Body of a palm-size flying camera toy, 100,000 a year. It carries everything and rings the propellers. Datum: floor z 0, x forward, origin central; mm.

- Motors: four, 6 dia x 15, upright at x, y ±23.35, tops at z 19; two 0.6 leads leave each bottom. Fitting a propeller pushes 30 N down the shaft.
- Propellers: 31 dia, blades z 20 to 24.
- Flight board: underside z 21.9, in four grommets (bore 2.7, height 2.2) on the x and y axes, 18 from centre; 1.8 wide notch at (13.25, 6.2).
- Canopy: rests at (0, ±18), z 23.3. Screws there and at (±18, 0), 1.4 x 6 thread-forming.
- Cell: 27 x 17 x 7, swelling 9 %, slid in from the rear below the board, under a half-round foam pad 12 x 4 x 3. Holds against 5.7 N.
- Battery lead: two 1.6 wires leaving rearward; take their pull.

Survives 1 m falls.

Falls and low mass point to PP: it bends where stiffer plastics crack, and it is light. At this volume I injection mould it in one piece, drawn along z without slides; shut-offs form the leg windows, which also let the motor leads out. Four of the six ribs in each motor socket stand above the leg's walls, so they run on down to the ledge at z 4: ended square at z 11.3, they would stand 0.16 mm proud of the bore below, and the core would scrape them on its way out. The windows' shut-offs lean by 3.2°: at the usual draft of 1° they would gall, as steel on steel needs 3°. So the leg's loop widens from 3.6 mm at its foot to 4.9 mm at its top.

The ducts have 0.7 mm walls and a 31.9 mm throat that flares to a 36.8 mm lip. Three spokes, 2.3 mm wide, hold each motor socket. Six ribs with 5.8 mm between them grip the 6 mm can, and a 1.5 mm peg under it takes the 30 N at 17 MPa.

Webs tie the ducts together and carry 2.8 mm posts with pilot holes. From web top to post top is 2.0 mm, so each 2.2 mm grommet is squeezed by 0.2 mm. A peg enters the board's notch.

The cell's cage has ramped straps below and ribs above with 0.65 mm to spare. An 8 mm wide barb on a springy rib drops behind the cell. Three prongs with 1.4 mm slots pinch the battery wires.

The model, in CadQuery:

```python
"""Frame."""

import math
import cadquery as cq

DRAFT = 1
SHUT_OFF = 3.2  # degrees, where the steel of a mould shuts on steel
SLOPE = math.tan(math.radians(DRAFT))
ROTOR_PITCH = 46.7
ROTOR = ROTOR_PITCH / 2
FRAME_WALL = 0.7  # the least that fills in PP
DUCT_FOOT, FLARE_START, LIP_EDGE, LIP_TOP = 15.2, 21.2, 23.25, 23.7
THROAT_D, LIP_D, LIP_LAND = 31.9, 36.8, 0.8
SPOKE_W, SPOKE_T, SPOKE_ANGLE = 2.3, 1, 210
HOOK_ROOT, HOOK_END, HOOK_SIDE, HOOK_BAR = 4.9, 8.5, 3.3, 0.75
MOTOR_D, MOTOR_L, MOTOR_Z = 6, 15, 19
MOTOR_FOOT = MOTOR_Z - MOTOR_L
SOCKET_BORE, GRIP_D = MOTOR_D - 0.08, MOTOR_D - 0.2  # at the ledge, and between the crush ribs, for the 0615 can
SOCKET_FOOT, SOCKET_TOP = 11.3, 18.8
GRIP_RIB_R, GRIP_RIB_L, BORE_DRAFT = 0.4, 3, 0.8
LEG_R, LEG_W, BOWL_R = 3.8, 4.9, 2.65
LUG_W, LUG_OUT = 1.4, 4.3
ANVIL_D = 1.5  # a peg under the motor's end cap takes the push when a propeller goes on
POST_R, POST_D, POST_FOOT, POST_TOP = 18, 2.8, 16.6, 23.3
WEB_T, WEB_L, WEB_FOOT, WEB_TOP = 0.8, 17, 17.2, 21.3
GUSSET_R, GUSSET_T, GUSSET_TOP = LIP_D / 2 + 0.2, 1.1, LIP_EDGE - 0.1
PEG_Z, PEG_D, PEG_TIP, COLLAR_D, COLLAR_T = 19.5, 1.4, 22.4, 4, 0.8
CELL_L = 27
CELL_T = 7
CELL_Z = 7.1
CELL_TOP = CELL_Z + CELL_T
CAGE_W, CAGE_FRONT, CAGE_REAR, CAGE_FOOT, CAGE_TOP, CAGE_CORNER = 18, 12.85, -13.4, 10, 16.2, 2
CELL_REAR = CAGE_FRONT - CELL_L
GUSSET_END = 16
STRAP_W, STRAP_FOOT, STRAPS = 4.2, 5.9, (4.55, -5.85)
RAMP_ANGLE, RAMP_TOE, RAMP_LAND, SKI_W = 38, 5.2, 0.3, 5  # the straps' rear edges lift the cell's nose
MOUTH_FLARE, MOUTH_L = 0.55, 3  # lead-in at the ends of the side walls
RIBS, RIB_T, RIB_PLAY = (10, -9.55), 1.8, 0.65  # cross ribs over the cell
RIB_FOOT = CELL_TOP + RIB_PLAY
CATCH_W, CATCH_T, CATCH_DEPTH, CATCH_PLAY, CATCH_LAND, CATCH_END, CATCH_LEAD_IN = 8, 1.2, 1.4, 0.3, 0.5, -17.1, 29
CATCH_NOTCH_R = POST_D / 2 + 0.5
DECK_X, DECK_W = sum(STRAPS) / 2, 4.9  # a channel across the cage, with the pocket for the cell's foam pad
PAD_L = 12
PAD_W = 4
PAD_GAP = 2.1
PAD_GRIP = 0.5
GROMMET_Z = (WEB_TOP + POST_TOP) / 2
BOARD_T = 0.8
BOARD_TOP = GROMMET_Z + BOARD_T / 2
KEY_AT = (13.25, 6.2)
KEY_D = 1.2
SCREW_D = 1.4
PILOT_D = 1.1
BATTERY_LEAD_D = 1.6
COMB_X, COMB_L, COMB_SLOT, COMB_PRONG, COMB_H = -27.2, 2.5, BATTERY_LEAD_D - 0.2, 0.9, 2.3  # grips the battery lead under the tail


def level(z, x=0):
    """A horizontal workplane at height z."""
    return cq.Workplane("XY", origin=(x, 0, z))


def slab(points, width):
    """A polygon seen from the side, extruded to the given width about the middle."""
    return cq.Workplane("XZ", origin=(0, width / 2, 0)).polyline(points).close().extrude(width)


def arc_middle(start, end, tangent):
    """The middle of the arc from start to end that leaves start along the tangent."""
    dx, dz = end[0] - start[0], end[1] - start[1]
    bend = math.atan2(dz, dx) - math.atan2(tangent[1], tangent[0])
    sag = math.tan(bend / 2) / 2
    return start[0] + dx / 2 + sag * dz, start[1] + dz / 2 - sag * dx


def duct_bore(z):
    """Radius of the duct's inner wall below its flare."""
    return THROAT_D / 2 + SLOPE * (z - DUCT_FOOT)


def socket_radius(z):
    return LEG_R + SLOPE * (z - LEG_R)


def motor_seat():
    """The socket's drafted bore with six straight ribs that grip the can, the ledge that stops it, and the bowl for the leads with its peg."""
    low = SOCKET_BORE / 2
    high = low + math.tan(math.radians(BORE_DRAFT)) * (SOCKET_TOP - MOTOR_FOOT)
    diagonal = BOWL_R * math.sqrt(0.5)
    seat = (
        cq.Workplane("XZ")
        .moveTo(0, MOTOR_FOOT - BOWL_R)
        .threePointArc((diagonal, MOTOR_FOOT - diagonal), (BOWL_R, MOTOR_FOOT))
        .lineTo(low, MOTOR_FOOT)
        .lineTo(high, SOCKET_TOP)
        .lineTo(0, SOCKET_TOP)
        .close()
        .revolve(360, (0, 0, 0), (0, 1, 0))
    )
    rib_top = SOCKET_FOOT + GRIP_RIB_L
    ribs = level(MOTOR_FOOT).polarArray(GRIP_D / 2 + GRIP_RIB_R, 0, 360, 6).circle(GRIP_RIB_R).extrude(rib_top - MOTOR_FOOT)  # down to the ledge, so that the core can leave upward
    point = cq.Solid.makeCone(GRIP_RIB_R, GRIP_RIB_R / 5, SOCKET_TOP - rib_top)
    points = level(rib_top).polarArray(GRIP_D / 2 + GRIP_RIB_R, 0, 360, 6).eachpoint(lambda loc: point.moved(loc), True)
    anvil = cq.Workplane(obj=cq.Solid.makeCone(ANVIL_D / 2 + 0.1, ANVIL_D / 2, MOTOR_FOOT))
    return seat.cut(ribs).cut(points).cut(anvil)


def socket_and_leg():
    """A ball-ended tube, cut away on two sides below the socket to leave the loop; the windows face x, and lean as shut-offs."""
    waist = socket_radius(DUCT_FOOT)
    diagonal = LEG_R * math.sqrt(0.5)
    leg = (
        cq.Workplane("XZ")
        .moveTo(0, 0)
        .threePointArc((diagonal, LEG_R - diagonal), (LEG_R, LEG_R))
        .lineTo(waist, DUCT_FOOT)
        .lineTo(waist - SLOPE * (SOCKET_TOP - DUCT_FOOT), SOCKET_TOP)
        .lineTo(0, SOCKET_TOP)
        .close()
        .revolve(360, (0, 0, 0), (0, 1, 0))
    )
    window = slab(
        [(LEG_W / 2 - math.tan(math.radians(SHUT_OFF)) * SOCKET_FOOT, 0), (2 * LEG_R, 0), (2 * LEG_R, SOCKET_FOOT), (LEG_W / 2, SOCKET_FOOT)],
        4 * LEG_R,
    )
    return leg.cut(window).cut(window.mirror("YZ"))


def duct_pod():
    """The front left duct about its own axis, with spokes, lead hook, motor socket and loop leg."""
    lip, neck = LIP_D / 2, duct_bore(FLARE_START)
    inner, outer = (neck, FLARE_START), (neck + FRAME_WALL, FLARE_START)
    brim, land = (lip - 0.25, LIP_EDGE - 0.25), (lip - LIP_LAND, LIP_TOP)
    duct = (
        cq.Workplane("XZ")
        .moveTo(*inner)
        .lineTo(THROAT_D / 2, DUCT_FOOT)
        .lineTo(THROAT_D / 2 + FRAME_WALL, DUCT_FOOT)
        .lineTo(*outer)
        .threePointArc(arc_middle(outer, brim, (0.08, 1)), brim)
        .lineTo(lip, LIP_EDGE)
        .lineTo(lip - 0.02, LIP_TOP - 0.2)
        .lineTo(lip - 0.2, LIP_TOP)
        .lineTo(*land)
        .threePointArc(arc_middle(inner, land, (0.05, 1)), inner)
        .close()
        .revolve(360, (0, 0, 0), (0, 1, 0))
    )
    spoke_l = THROAT_D / 2 + 0.2
    hook = [(HOOK_END, 0), (HOOK_END - SPOKE_T, 0), (HOOK_END - SPOKE_T, HOOK_BAR - HOOK_SIDE), (HOOK_ROOT, HOOK_BAR - HOOK_SIDE),
            (HOOK_ROOT, -HOOK_SIDE), (HOOK_END, -HOOK_SIDE), (HOOK_END, 0)]
    star = (
        cq.Sketch()
        .parray(spoke_l / 2, SPOKE_ANGLE, 360, 3)
        .rect(spoke_l, SPOKE_W)
        .reset()
        .polygon(hook, angle=SPOKE_ANGLE)
        .clean()
    )
    spokes = level(DUCT_FOOT).placeSketch(star).extrude(SPOKE_T, taper=2 * DRAFT)
    lug = level(DUCT_FOOT + SPOKE_T).center(0, LUG_OUT / 2).rect(LUG_W, LUG_OUT).extrude(SOCKET_TOP - DUCT_FOOT - SPOKE_T, taper=DRAFT)  # lug on the outboard spoke
    return (
        duct.union(spokes)
        .union(socket_and_leg().rotate((0, 0, 0), (0, 0, 1), SPOKE_ANGLE))
        .union(lug)
        .cut(motor_seat().rotate((0, 0, 0), (0, 0, 1), SPOKE_ANGLE))
    )


def four_corners(front_left):
    """A shape about the front left rotor's axis, mirrored to all four rotors."""
    left = front_left.translate((ROTOR, ROTOR, 0))
    front = left.union(left.mirror("YZ"))
    return front.union(front.mirror("XZ"))


def under_lips(radius):
    """What lies in the shadow of the four duct lips."""
    height = LIP_EDGE - CAGE_TOP + 1
    shadow = cq.Solid.makeCone(radius + height * math.tan(math.radians(SHUT_OFF)), radius, height, pnt=cq.Vector(0, 0, LIP_EDGE - height))
    return four_corners(cq.Workplane(obj=shadow))


def air_passage():
    """The inside of a duct, out to the middle of its wall."""
    return (
        cq.Workplane("XZ")
        .polyline([(0, DUCT_FOOT), (THROAT_D / 2 + 0.3, DUCT_FOOT), (duct_bore(FLARE_START) + 0.4, FLARE_START + 0.5), (LIP_D / 2 - 1.2, LIP_EDGE - 0.4),
                   (LIP_D / 2 - 0.6, LIP_EDGE), (0, LIP_EDGE)])
        .close()
        .revolve(360, (0, 0, 0), (0, 1, 0))
    )


def webs():
    """The four webs that tie neighbouring ducts together, with thicker gussets under the lips."""
    plates = (
        level(GUSSET_TOP)
        .polarArray(POST_R, 0, 360, 4)
        .rect(GUSSET_T, WEB_L)
        .extrude(WEB_FOOT - GUSSET_TOP, taper=DRAFT)
        .intersect(under_lips(GUSSET_R))
    )
    for end in (WEB_TOP, WEB_FOOT):
        plates = plates.union(level(PEG_Z).polarArray(POST_R, 0, 360, 4).rect(WEB_T, WEB_L).extrude(end - PEG_Z, taper=DRAFT))
    return plates


def over_strap(x):
    """From the side: the toe and the brow of the ramp of the strap at x, and the strap's front edge."""
    rear, front = x - STRAP_W / 2 - 0.15, x + STRAP_W / 2 + 0.15
    return (rear, RAMP_TOE), (rear + (CELL_Z - RAMP_TOE) / math.tan(math.radians(RAMP_ANGLE)), CELL_Z), (front, CELL_Z)


def strap_room(x, draft):
    """The room over a strap and its ramp, which widens upward."""
    toe, brow, front = over_strap(x)
    lean = math.tan(math.radians(draft)) * (CAGE_TOP - CELL_Z)
    room = slab(
        [toe, brow, front, (front[0] + lean, CAGE_TOP), (toe[0] - lean * (CAGE_TOP - RAMP_TOE) / (CAGE_TOP - CELL_Z), CAGE_TOP)],
        2 * CAGE_W,
    )
    return room.intersect(level(RAMP_TOE).rect(2 * CELL_L, CAGE_W).extrude(LIP_TOP, taper=-draft))


def cage():
    """The cell's cage: side walls with a flared mouth, front wall, two ramped straps below the cell, and two ribs and the pad's channel above it."""
    front = CAGE_FRONT + FRAME_WALL + 0.1
    box = (
        slab(
            [(CAGE_REAR, CAGE_FOOT), (front, CAGE_FOOT), (front + 0.1, DUCT_FOOT), (GUSSET_END, DUCT_FOOT), (GUSSET_END, GUSSET_TOP), (-GUSSET_END, GUSSET_TOP),
             (-GUSSET_END, DUCT_FOOT), (CAGE_REAR - 0.1, DUCT_FOOT)],
            2 * CAGE_W,
        )
        .edges(cq.selectors.NearestToPointSelector((CAGE_REAR, 0, CAGE_FOOT)))
        .fillet(CAGE_CORNER)
    )
    wide = (STRAP_W + 0.1) / 2
    narrow = wide - SLOPE * (CAGE_FOOT - STRAP_FOOT)
    for x in STRAPS:
        box = box.union(slab([(x - narrow, STRAP_FOOT), (x + narrow, STRAP_FOOT), (x + wide, CAGE_FOOT), (x - wide, CAGE_FOOT)], 2 * CAGE_W))
    box = box.intersect(level(STRAP_FOOT).rect(2 * CELL_L, CAGE_W + 2 * FRAME_WALL).extrude(LIP_TOP, taper=-DRAFT))
    box = box.cut(level(CELL_Z, CAGE_FRONT + SLOPE * CELL_T - CELL_L).rect(2 * CELL_L, CAGE_W - 0.04).extrude(LIP_TOP, taper=DRAFT))

    # the mouth
    mouth_rear, mouth_front = CAGE_REAR - MOUTH_L / 2, CAGE_REAR + 3 * MOUTH_L / 2
    mouth_wide = (CAGE_W + 3 * MOUTH_FLARE) / 2
    mouth_narrow = mouth_wide - 2 * MOUTH_FLARE
    box = box.cut(
        level(CELL_Z)
        .polyline([(mouth_rear, -mouth_wide), (mouth_front, -mouth_narrow), (mouth_front, mouth_narrow), (mouth_rear, mouth_wide)])
        .close()
        .extrude(DUCT_FOOT - CELL_Z, taper=DRAFT)
    )

    # the front wall stays thin between its gussets
    box = box.cut(
        level(DUCT_FOOT, front + 0.1 + CELL_L / 2)
        .rect(CELL_L, CAGE_W - 0.04 - 2 * SLOPE * (DUCT_FOOT - CELL_Z))
        .extrude(LIP_TOP, taper=DRAFT)
    )
    for x in STRAPS:
        box = box.cut(strap_room(x, DRAFT))  # the walls are drawn upward over the straps

    # the ramps end in a land
    box = box.cut(
        level(STRAP_FOOT)
        .pushPoints([(over_strap(x)[0][0], 0) for x in STRAPS])
        .rect(2 * (STRAP_FOOT + RAMP_LAND - RAMP_TOE) / math.tan(math.radians(RAMP_ANGLE)), CAGE_W)
        .extrude(RAMP_LAND + 0.1)
    )
    ribs = level(CAGE_TOP).pushPoints([(x, 0) for x in RIBS]).rect(RIB_T, CAGE_W + FRAME_WALL).extrude(RIB_FOOT - CAGE_TOP, taper=DRAFT)
    deck = level(CAGE_TOP, DECK_X).rect(DECK_W, CAGE_W + FRAME_WALL).extrude(RIB_FOOT - CAGE_TOP, taper=DRAFT)
    box = box.union(ribs).union(deck)

    # low in the middle, up to the lips beside the ducts
    room = level(0).rect(ROTOR_PITCH, ROTOR_PITCH).extrude(CAGE_TOP).union(under_lips(GUSSET_R))
    box = box.intersect(room)
    box = box.edges("|Y").filter(lambda e: abs(e.Center().z - RIB_FOOT) < 0.01).chamfer(0.3)  # lead-in for the cell
    box = box.union(level(CAGE_TOP, DECK_X).rect(DECK_W, CAGE_W + FRAME_WALL).extrude(FRAME_WALL, taper=DRAFT))

    # the pad's pocket, and a coring at each end of it
    spread = 2 * SLOPE * PAD_GAP
    pocket = level(CELL_TOP, DECK_X).rect(PAD_W - PAD_GRIP + spread, PAD_L - PAD_GRIP + spread).extrude(PAD_GAP, taper=DRAFT)
    corings = (
        level(CELL_TOP, DECK_X)
        .pushPoints([(0, -(CAGE_W + PAD_L) / 4), (0, (CAGE_W + PAD_L) / 4)])
        .rect(PAD_W - PAD_GRIP + spread, (CAGE_W - PAD_L) / 2 - FRAME_WALL + spread)
        .extrude(PAD_GAP, taper=DRAFT)
    )
    box = box.cut(pocket).cut(corings)

    # a ski carries the rear strap's ramp on downward
    toe, brow = over_strap(STRAPS[-1])[:2]
    ski = slab([toe, (toe[0], toe[1] - RAMP_LAND), (toe[0] + FRAME_WALL, toe[1] - RAMP_LAND), (brow[0], STRAP_FOOT), brow], SKI_W)
    return box.union(ski)


def cell_catch():
    """A tongue on the rear rib, which twists as its spring. The broad barb drops behind the cell; its lead-in is forked round the rear post."""
    root, top = RIBS[-1] - RIB_T / 2, RIB_FOOT + CATCH_T
    tip_x, tip_z = CELL_REAR - CATCH_PLAY, CELL_TOP - CATCH_DEPTH
    nose = tip_z + (tip_x - CATCH_LAND - CATCH_END) * math.tan(math.radians(CATCH_LEAD_IN))
    catch = (
        slab(
            [(RIBS[-1], RIB_FOOT), (RIBS[-1], CAGE_TOP), (root, CAGE_TOP), (root - 1, top), (CATCH_END + 1, top), (CATCH_END, RIB_FOOT + 0.3), (CATCH_END, nose),
             (tip_x - CATCH_LAND, tip_z), (tip_x, tip_z), (CELL_REAR + 0.15, RIB_FOOT)],
            CATCH_W,
        )
        .edges(cq.selectors.NearestToPointSelector((tip_x, 0, tip_z)))
        .fillet(0.25)
        .edges(cq.selectors.NearestToPointSelector((tip_x - CATCH_LAND, 0, tip_z)))
        .fillet(0.9)
        .edges(cq.selectors.NearestToPointSelector((CATCH_END, 0, nose)))
        .fillet(0.6)
    )
    notch = cq.Solid.makeCone(CATCH_NOTCH_R + SLOPE * CELL_T, CATCH_NOTCH_R, CELL_T, pnt=cq.Vector(-POST_R, 0, CAGE_TOP - CELL_T))
    return catch.cut(cq.Workplane(obj=notch))


def lead_comb():
    """An arm behind the rear post, with three prongs that pinch the battery lead's two wires."""
    arm_l = -POST_R - COMB_X + COMB_L
    arm_x, comb_x = -POST_R - arm_l / 2, COMB_X - COMB_L / 2
    upper = level(PEG_Z, arm_x).rect(arm_l, COMB_PRONG).extrude(WEB_TOP - PEG_Z - 0.2, taper=DRAFT)
    lower = level(PEG_Z, arm_x).rect(arm_l, COMB_PRONG).extrude(-FRAME_WALL, taper=DRAFT)
    pitch = COMB_SLOT + COMB_PRONG
    prongs = (
        level(PEG_Z, comb_x)
        .pushPoints([(0, -pitch), (0, 0), (0, pitch)])
        .rect(COMB_L, COMB_PRONG)
        .extrude(COMB_H, taper=DRAFT)
    )
    comb = upper.union(lower).union(prongs).faces(">Z").edges("|X").chamfer(0.25)
    return comb.union(level(PEG_Z, comb_x).rect(COMB_L, 2 * COMB_SLOT + 3 * COMB_PRONG).extrude(-FRAME_WALL, taper=DRAFT))


def make_frame():
    frame = webs().union(cage()).union(cell_catch()).union(lead_comb())
    frame = frame.cut(four_corners(air_passage())).union(four_corners(duct_pod()))
    for end in (POST_TOP, POST_FOOT):
        frame = frame.union(level(PEG_Z).polarArray(POST_R, 0, 360, 4).circle(POST_D / 2).extrude(end - PEG_Z, taper=DRAFT))

    collars = level(PEG_Z - COLLAR_T / 2).pushPoints([(0, POST_R), (0, -POST_R)]).circle(COLLAR_D / 2).extrude(COLLAR_T)
    peg = cq.Workplane("XZ", origin=(0, -POST_R, PEG_Z)).circle(PEG_D / 2).extrude(PEG_TIP - POST_R)
    frame = frame.union(collars).union(peg).union(peg.mirror("XZ"))

    key = cq.Solid.makeCone(KEY_D / 2 + 0.1, KEY_D / 2 - 0.1, BOARD_TOP - CAGE_TOP, pnt=cq.Vector(*KEY_AT, CAGE_TOP))
    frame = frame.union(cq.Workplane(obj=key))

    pilot = cq.Solid.makeCone(PILOT_D / 2 - 0.07, PILOT_D / 2 + 0.01, POST_TOP - POST_FOOT)
    lead_in = cq.Solid.makeCone(PILOT_D / 2 - 0.1, SCREW_D / 2 + 0.1, 0.4)
    frame = frame.cut(level(POST_FOOT).polarArray(POST_R, 0, 360, 4).eachpoint(lambda loc: pilot.moved(loc), True))
    return frame.cut(level(POST_TOP - 0.4).polarArray(POST_R, 0, 360, 4).eachpoint(lambda loc: lead_in.moved(loc), True))


result = make_frame()
```
